We need the hub of a floor robot's side brush, which sweeps dirt from the edges toward the suction mouth. Heights are from the floor.

- Drive: an upright shaft, 5.9 mm square from 10.4 to 15.8, with a round shoulder above. A 2.3 mm pilot hole runs up its middle.
- Bristles: three nylon tufts, 120 degrees apart. Each root is a block 3 mm wide and 2.2 high, lying from radius 17 to 32 at heights 6 to 8.2.
- Room: the robot's underside is at 10. Only within radius 18 of the shaft is there a dish, up to 17.

It turns at 180 rpm with 0.04 N m, and 0.1 N m when a cable jams it. Hair, grit and mop water are normal. The owner must be able to change the brush from below with a screwdriver. We build 120,000 a year.

The tufts are nylon, so I mould the hub in PA6 too: the roots can then be welded in.

Three arms, 5.4 mm wide, reach to radius 32. Each has a groove of 3 × 2.2 mm, open below, with 1.2 mm of wall on both sides and above. The arms end at 9.4, which leaves 0.6 mm under the robot. The mould's core forms the grooves, without slides.

In the dish a round boss rises to 15.5 and holds a 6.2 mm square socket. A jam's 0.1 N m goes through its flats, not through the screw. The boss has 1.7 mm of wall at the flats but only about 0.4 at the corners. That is its weak place, and a jam test has to prove it.

One 2.9 mm screw from below clamps a 2 mm web against the shaft's end. Its head lies in a 2.4 mm deep recess, away from the floor.

The part in build123d (millimetres):

```python
"""Brush hub."""

import math
from build123d import *

DRAFT = 0.6
ADD = Mode.ADD
CUT = Mode.SUBTRACT
HEAD = 6.2
BRUSH_ARMS = 3


def polar(radius, angle, centre=(0, 0)):
    return centre[0] + radius * math.cos(math.radians(angle)), centre[1] + radius * math.sin(math.radians(angle))


def outline(points):
    """A sketch through corners (u, v) or (u, v, radius)."""
    with BuildSketch() as sketch:
        Polygon(*(p[:2] for p in points), align=None)
        for u, v, radius in (p for p in points if len(p) > 2 and p[2] > 0):
            fillet(sketch.vertices().sort_by_distance((u, v, 0))[0], radius)
    return sketch.face()


def rect(u0, u1, v0, v1, radius=0):
    return outline([(u0, v0, radius), (u1, v0, radius), (u1, v1, radius), (u0, v1, radius)])


def prisms(sketches, start, end, along="z", draft=DRAFT):
    """Sketches drawn from level start to level end, narrowing by the draft. Along x they lie in (y, z), along y in (x, z)."""
    plane, way = {"x": (Plane.YZ, 1), "y": (Plane.XZ, -1), "z": (Plane.XY, 1)}[along]
    plane, amount, solids = plane.offset(way * start), way * (end - start), []
    for face in (f for s in (sketches if isinstance(sketches, list) else [sketches]) for f in s.faces()):
        solid = Solid.extrude(plane * face, plane.z_dir * amount)
        if draft:
            walls = [f for f in solid.faces() if abs(f.normal_at().dot(plane.z_dir)) < 0.5]
            solid = solid.draft(walls, plane, math.copysign(1, amount) * draft)
        solids.append(solid)
    return solids


def pad(sketches, start, end, along="z", draft=DRAFT, mode=ADD):
    add(prisms(sketches, start, end, along, draft), mode=mode)


def pocket(sketches, mouth, floor, along="z", draft=DRAFT):
    pad(sketches, mouth, floor, along, draft, CUT)


def pierce(sketches, start, end, along="z"):
    pad(sketches, start, end, along, 0, CUT)


def turned(profile, at=(0, 0), angles=(45, 405)):
    """A profile (r, z) revolved about an upright axis."""
    solid = Solid.revolve(Plane.XZ * outline(profile), angles[1] - angles[0], Axis.Z)
    return Location((*at, 0), (0, 0, angles[0])) * solid


def turn(profile, at=(0, 0), angles=(45, 405), mode=ADD):
    add(turned(profile, at, angles), mode=mode)


def square(at, length, width, angle=0):
    return Location((*at, 0), (0, 0, angle)) * rect(-length / 2, length / 2, -width / 2, width / 2)


def tuft_grooves():
    return [square(polar(25, a := 360 * k / BRUSH_ARMS), 16, 3, a) for k in range(BRUSH_ARMS)]


arms = [360 * k / BRUSH_ARMS for k in range(BRUSH_ARMS)]
with BuildPart() as part:
    turn([(1.6, 8.4), (HEAD / 2, 8.4), (HEAD / 2 + 0.1, 6), (13, 6), (12, 8.4), (5, 9), (4.8, 15.5), (3, 15.5), (3, 10.4), (1.6, 10.4)])
    pad([square(polar(21.5, a), 21, 5.4, a) for a in arms], 6, 9.4)
    pocket(square((0, 0), 6.2, 6.2), 15.5, 10.4)  # takes the square shaft
    pierce(tuft_grooves(), 6, 8.2)

result = part.part
```
